Where a servo's lead leaves its case, it needs a grommet that keeps a 15 N pull away from the soldered joints and saves the lead from a sharp bend.

Datum: the case's end face, at the seam between middle case and bottom cover; heights upward. The lead has three cores of 1.1 mm stacked in a flat upright row, its centre 2.4 mm up. The wall is 0.82 mm thick. Its notch is open at the seam with a 0.3 mm lead-in on each side, 2.55 mm wide just above that and 2.46 mm at the top, 4.8 mm high, with upper corners of R0.8. The bottom cover's flat rim closes it from below. Inside, two screw posts leave 3.8 mm between them.

The grommet is threaded on the lead and may be bonded to it, then pushed up into the notch. It must sit without rattling. Outside it should stay within 1 mm of the wall. Range: -20 to +60 °C. One per servo, 100,000 a year.

The part has to be squeezed into a notch, flex with the lead and bond to it. TPU does all three and can be injection moulded, with a side core for the lead's way.

The neck is 2.7 mm wide, so the notch squeezes it by 0.15 mm above the lead-in and a little more at the top. It is 4.8 mm high, with a flat foot on the bottom cover.

Behind the wall is a flange of 3.7 x 5.4 mm, which just passes between the screw posts. It is 1.13 mm thick. A 15 N pull shears it at about 15 / (11.6 x 1.13) = 1.1 MPa, which is low for TPU.

The way through is 3.3 x 1.1 mm and 2.6 mm long. Its rounded mouth takes 0.3 mm of that, which leaves about 18 mm² for the bond. Outside, a lip of the flange's size stands 0.6 mm proud. Its rim and the lead's mouth are rounded by 0.3 mm, so the lead bends over a soft edge.

The part in OpenSCAD (millimetres):

```openscad
/*
Lead grommet. Threaded on the lead and bonded to it. Its inner flange passes a pull on the lead into the case's wall.

x points out of the case and z up. The case's end face is at x = 15 and the seam at z = 5.5.
*/

$fn = 96;

LENGTH = 30;
BOTTOM_SEAM = 5.5;
WALL = 1.0;
ROOM_MORE = 0.18;  // the notched wall is thinner than WALL by this
LIP_PLAY = 0.05;
CORE_D = 1.1;
LEAD_Z = 7.9;
GROMMET_W = 3.7;
GROMMET_H = 5.4;
GROMMET_OUT = 0.6;
GROMMET_R = 0.8;
GROMMET_IN = 2.0;
NECK_W = 2.7;
NECK_H = 4.8;
GROMMET_FLARE = 0.3;

outside = LENGTH / 2;
inside = LENGTH / 2 - WALL + ROOM_MORE - LIP_PLAY;
face = outside + GROMMET_OUT;
eps = 0.001;
step = 360 / $fn;

// A section of the grommet, standing on the bottom seam.
module arch(width, height) {
    translate([0, BOTTOM_SEAM])
        hull() {
            translate([-width / 2, 0])
                square([width, height - GROMMET_R]);
            for (side = [-1, 1])
                translate([side * (width / 2 - GROMMET_R), height - GROMMET_R])
                    circle(GROMMET_R);
        }
}

// The outer flange, with its outer edge rounded
module outer_flange() {
    hull() {
        translate([0, 0, outside])
            linear_extrude(GROMMET_OUT - GROMMET_FLARE)
                arch(GROMMET_W, GROMMET_H);
        for (a = [step : step : 90])
            translate([0, 0, face - GROMMET_FLARE * (1 - sin(a)) - eps])
                linear_extrude(eps)
                    offset(delta = -GROMMET_FLARE * (1 - cos(a)))
                        arch(GROMMET_W, GROMMET_H);
    }
}

// Half of the lead's way, from its axis to its wall
module way_profile() {
    polygon(concat(
        [[0, outside - GROMMET_IN - eps], [CORE_D / 2, outside - GROMMET_IN - eps]],
        [for (a = [0 : step : 90])
            [CORE_D / 2 + GROMMET_FLARE * (1 - cos(a)),
             face - GROMMET_FLARE * (1 - sin(a))]],
        [[CORE_D / 2 + GROMMET_FLARE, face + eps], [0, face + eps]]
    ));
}

// The lead's way, flared where it flexes
module lead_way() {
    translate([0, LEAD_Z, 0]) {
        for (end = [-1, 1])
            translate([0, end * CORE_D, 0])
                rotate_extrude()
                    way_profile();
        rotate([90, 0, 0])
            linear_extrude(2 * CORE_D, center = true) {
                way_profile();
                mirror([1, 0]) way_profile();
            }
    }
}

// Drawn with the way out along z, then turned to x
rotate([90, 0, 90])
    difference() {
        union() {
            outer_flange();
            // Neck and inner flange
            translate([0, 0, inside - eps])
                linear_extrude(outside - inside + 2 * eps)
                    arch(NECK_W, NECK_H);
            translate([0, 0, outside - GROMMET_IN])
                linear_extrude(inside - outside + GROMMET_IN)
                    arch(GROMMET_W, GROMMET_H);
        }
        lead_way();
    }
```
